- Rear panel of a machine stand; it closes the cabinet, carries every supply connection and lets warm air out.
- Datum: floor and centre line; x counts to the right as seen from inside the cabinet.
- Edges to follow: plinth ±600 mm up to 238 mm high; above it curved doors of 7,500 mm radius, ±684 mm at their widest, 1,050 mm high; roof at 2,450 mm, with sides at ±558 mm and bends of 22 mm outside radius.
- Frame: M5 threads at x = ±505, heights 150, 1,250 and 2,300 mm.
- Connectors, M40 with 56 mm flanges: mains at (−380, 130), sixteen more between x = −430 and −205, 680 to 980 mm high.
- Hose unions M20 at x = 290, 350 and 430, 130 mm high. Stop button M16 at (400, 1,400).
- An earth stud is welded inside. No finger may enter.
- 250 a year.

The panel is flat, large and full of holes, which suits laser cutting: one program makes outline, sockets and vents without tools. DC01 sheet takes the welded earth stud and paint. At 2 mm it weighs about 49 kg, or some 80 N on each of six screws.

The outline follows plinth, doors and roof. It starts 2 mm above the floor. Between the doors' upper edge at 2,402 mm and the roof's lower edge at 2,405 mm it steps in by 3 mm to the roof's sides, and its top corners have the roof's radius of 22 mm, so the panel covers the roof's edge and leaves no slit. If the doors' curve ran on to the top and ended in a radius of 40 mm, the roof's edge would stand out by up to 7 mm and a slit of up to 5 mm would stay open; with 22 mm on that curve, the edge would still stand out by 2 mm.

The sixteen connectors sit on a 75 mm grid. With 56 mm flanges, that leaves 19 mm between neighbours. Holes are 40.5, 20.5 and 16.2 mm for the M40, M20 and M16 threads.

Twenty slots, ten low and ten high, let air rise through the cabinet. They are 8 mm wide, too narrow for a finger.

The frame's threads lie up to 2,150 mm apart on a welded structure, so their holes are 6.5 mm for M5 screws.

The model, in build123d:

```python
"""Stand back. x and z count from the centre line and the floor; the panel lies at y = 3168 to 3170, with its outside toward +y."""

import math
from build123d import *

def grid(us, vs):
    return [(u, v) for u in us for v in vs]


def both(size):
    return -size, size


FLANK_HALF, FLANK_Z, FLANK_R = 665, 780, 10500  # only the defaults of flank(); this panel's sides take STAND_SHAPE
STAND_HALF, STAND_Z, STAND_R = 684, 1050, 7500
STAND_BACK = 3170
STAND_SILL = 238
STAND_EAVE, STAND_TOP = 2405, 2450  # lower and upper edge of the roof
ROOF_HALF, ROOF_BEND = 558, 22  # the roof's half width and the outside radius of its bends
PLINTH_HALF = 600
SHEET = 2
STAND_SHAPE = (STAND_HALF, STAND_Z, STAND_R)
STAND_SIDE_X = (490, 520)
BACK_SCREWS = (150, 1250, 2300)
BACK_HOLE = 6.5  # wide for its M5 screws, which lie 2150 apart
INLET, UNIONS, STAND_STOP = (-380, 130), grid((290, 350, 430), [130]), (400, 1400)  # unions: chilled water in and out, compressed air
PULSE_INLETS, MAGNET_INLETS, TUBE_INLETS = grid((-430, -355), (680, 755)), grid([-280], (680, 755)), grid([-280], (830, 905))
(GUN_INLET, DOSE_INLET, CONTROL_INLET), FOCUS_INLETS = grid([-430], (830, 905, 980)), grid([-355], (830, 905))
SOLENOID_INLETS, HEATER_INLET = grid([-205], (830, 905)), (-205, 680)
AXES = {"X": Vector(1, 0, 0), "Y": Vector(0, 1, 0), "Z": Vector(0, 0, 1)}
CUT = Mode.SUBTRACT


def across(axis, at):
    """The plane square to an axis. Its two sizes are (y, z), (x, z) or (x, y)."""
    return {"X": Plane.YZ.offset(at), "Y": Plane.XZ.offset(-at), "Z": Plane.XY.offset(at)}[axis]


def outline(*corners):
    """A closed outline. A corner is (u, v) or (u, v, radius); (u, v, "arc") lies on an arc between its neighbours."""
    edges = []
    for before, corner, following in zip(corners[-1:] + corners[:-1], corners, corners[1:] + corners[:1]):
        if corner[-1] == "arc":
            edges.append(Edge.make_three_point_arc(before[:2], corner[:2], following[:2]))
        elif following[-1] != "arc":
            edges.append(Edge.make_line(corner[:2], following[:2]))
    with BuildSketch() as sketch:
        add(Face(Wire(edges)))
        for u, v, radius in (c for c in corners if len(c) == 3 and c[2] not in (0, "arc")):
            fillet(sketch.vertices().sort_by_distance((u, v))[0], radius)
    face = sketch.sketch.face()
    return face if face.normal_at().Z > 0 else -face


def symmetric(*corners):
    """An outline from its right half."""
    return outline(*corners, *((-c[0], *c[1:]) for c in reversed(corners) if c[0]))


def disc(d, u=0, v=0):
    return Face(Wire.make_circle(d / 2, Plane((u, v, 0))))


def lever(r0, r1, length):
    """Two round ends and their tangents, along x."""
    s = (r0 - r1) / length
    c = math.sqrt(1 - s * s)
    return outline((r0 * s, r0 * c), (-r0, 0, "arc"), (r0 * s, -r0 * c),
                   (length + r1 * s, -r1 * c), (length + r1, 0, "arc"), (length + r1 * s, r1 * c))


def slab(axis, start, end, faces, mode=Mode.ADD):
    """Extrudes one sketch or several along an axis."""
    faces = faces if isinstance(faces, list) else [faces]
    return extrude([across(axis, start) * f for f in faces], end - start, dir=AXES[axis], mode=mode)


def holes(axis, start, end, d, spots):
    slab(axis, start, end, [disc(d, *spot) for spot in spots], CUT)


def flank(z, half=FLANK_HALF, widest=FLANK_Z, radius=FLANK_R):
    """Half width of a barrelled side at a height."""
    return half - radius + math.sqrt(radius ** 2 - (z - widest) ** 2)


def plate(axis, start, end, shape, *drilled, windows=()):
    """A flat piece with windows and (diameter, spots) through holes."""
    with BuildPart() as piece:
        slab(axis, start, end, shape)
        for window in windows:
            slab(axis, start, end, window, CUT)
        for d, spots in drilled:
            holes(axis, start, end, d, spots)
    return piece.part


def slot(u0, u1, v, wide):
    return Pos(u0, v) * lever(wide / 2, wide / 2, u1 - u0)


def stand_side(sill_radius):
    """Up along the door, which ends 3 under the roof, then in to the roof's side and round its bend."""
    door_top = STAND_EAVE - 3
    return ((flank(STAND_SILL, *STAND_SHAPE), STAND_SILL, sill_radius), (STAND_HALF, STAND_Z, "arc"), (flank(door_top, *STAND_SHAPE), door_top),
            (ROOF_HALF, STAND_EAVE), (ROOF_HALF, STAND_TOP, ROOF_BEND))


result = plate('Y', STAND_BACK - SHEET, STAND_BACK, symmetric((PLINTH_HALF, 2), (PLINTH_HALF, STAND_SILL), *stand_side(2)), (40.5, [INLET, *PULSE_INLETS, *MAGNET_INLETS, *TUBE_INLETS, *FOCUS_INLETS, *SOLENOID_INLETS, HEATER_INLET, GUN_INLET, CONTROL_INLET, DOSE_INLET]), (BACK_HOLE, grid(both(sum(STAND_SIDE_X) / 2), BACK_SCREWS)), (16.2, [STAND_STOP]), (20.5, UNIONS), windows=[slot(x - 140, x + 140, z, 8) for x, z in grid(both(180), (*range(400, 521, 30), *range(2080, 2201, 30)))])
```
